This axle joins a gearbox to a 200 mm drive wheel on a shop robot, and carries the wheel's load in two bearings. Distances run outward from the gearbox's mounting face.

- Gearbox shaft: 14 mm from 4 to 32 mm and 17.3 mm before that, with a 5 × 5 × 22 mm key centred at 18 mm and set 3 mm deep in the shaft. Round it the gearbox's 40 mm spigot stands out 3 mm.
- Bearings: 20 mm bore, at 38 to 50 mm and 60 to 72 mm, with a spacer between their inner rings. The inner one needs a shoulder.
- A 10 mm spacer follows, then the wheel hub: 20 mm bore, from 82 to 102 mm, with a 6 × 6 × 16 mm key.
- A washer and an M8 screw draw the hub on from the end.
- The space round the gearbox's shaft is at least 37 mm across.
- Torque: 15 Nm at peak. Wheel load: 450 N at 72 mm.
- 300 a year, indoors.

Torque passes through two keys, and their pressure chooses the steel. At the 14 mm shaft, 15 Nm makes 2,143 N on 17 × 2 mm, or 63 MPa, which C45 takes unhardened. Bending is slight, since the wheel load acts only 6 mm beyond the outer bearing's middle.

The gearbox end is a 26 mm collar with a 14 mm socket. It leaves 3.7 mm of metal over the keyway, and its end is the shoulder for the inner bearing. The socket runs to 35 mm, so the shaft cannot bottom. The keyway is slotted, and the slotting tool needs somewhere to run out: a 6 mm cross hole near the socket's end.

The bearing seats are turned to 20.01 mm for a light press. Beyond them the axle drops to 19.98 mm, so that bearings and hub slide over. It ends at 101 mm, 1 mm inside the hub, so the washer clamps the hub and not the axle. The socket is bored while a collet holds the bearing seats, which keeps them in line.

CAD program (CadQuery, mm):

```python
"""Axle. It lies along z, which runs outward; the gearbox's mounting face is at z = 148."""

import cadquery as cq

AXLE_X = 153
SOCKET_END = 183
BEARING_X = 186
BEARING_BORE = 20
BEARING_W = 12
SPACER_D = 26
SPACER_L = 10
CAP_X = BEARING_X + 2 * BEARING_W + SPACER_L
HUB_X = CAP_X + SPACER_L
HUB_L = 20
AXLE_END = HUB_X + HUB_L - 1
GEAR_SHAFT = 14
GEAR_KEY, WHEEL_KEY = (5, 22, 3), (6, 16, 3.5)  # DIN 6885 A: width, length, depth in the shaft
WHEEL_KEY_X = 239.5
RELIEF_X, RELIEF_D = 179, 6  # the socket's keyway runs out into a cross hole


def turned(points):
    """The half section of a turned piece, from (diameter, z) corners."""
    return cq.Workplane("XZ").polyline([(d / 2, z) for d, z in points]).close()


def key_seat(key, shaft_d, z):
    plane = cq.Plane(origin=(shaft_d / 2 - key[2], 0, z), xDir=(0, 0, 1), normal=(1, 0, 0))
    return cq.Workplane(plane).slot2D(key[1], key[0])


AXLE_PROFILE = [(SPACER_D - 1, AXLE_X), (SPACER_D, AXLE_X + 0.5),
                (SPACER_D, BEARING_X), (BEARING_BORE + 0.01, BEARING_X), (BEARING_BORE + 0.01, CAP_X),  # k6
                (BEARING_BORE - 0.02, CAP_X + 1), (BEARING_BORE - 0.02, AXLE_END - 0.5), (BEARING_BORE - 1.02, AXLE_END)]
AXLE_SOCKET = [(GEAR_SHAFT + 1, AXLE_X), (GEAR_SHAFT, AXLE_X + 0.5), (GEAR_SHAFT, SOCKET_END)]  # H7, for the gearbox's keyed shaft
AXLE_TAP = 20


def keyway_top(key, bore):
    return bore / 2 + key[0] - key[2] + 0.3


relief = cq.Workplane("YZ").center(0, RELIEF_X).circle(RELIEF_D / 2).extrude(SPACER_D)
keyway = cq.Workplane("XY").box(
    keyway_top(GEAR_KEY, GEAR_SHAFT), GEAR_KEY[0], RELIEF_X, centered=(False, True, False)
)

axle = (
    turned([(0, SOCKET_END), *AXLE_SOCKET[::-1], *AXLE_PROFILE, (0, AXLE_END)])
    .revolve(360, (0, 0, 0), (0, 1, 0))
    .faces(">Z")
    .workplane(origin=(0, 0, AXLE_END))
    .hole(8, AXLE_TAP)
    .cut(key_seat(WHEEL_KEY, BEARING_BORE, WHEEL_KEY_X).extrude(5))
    .cut(relief)
    .cut(keyway)
)

result = axle
```
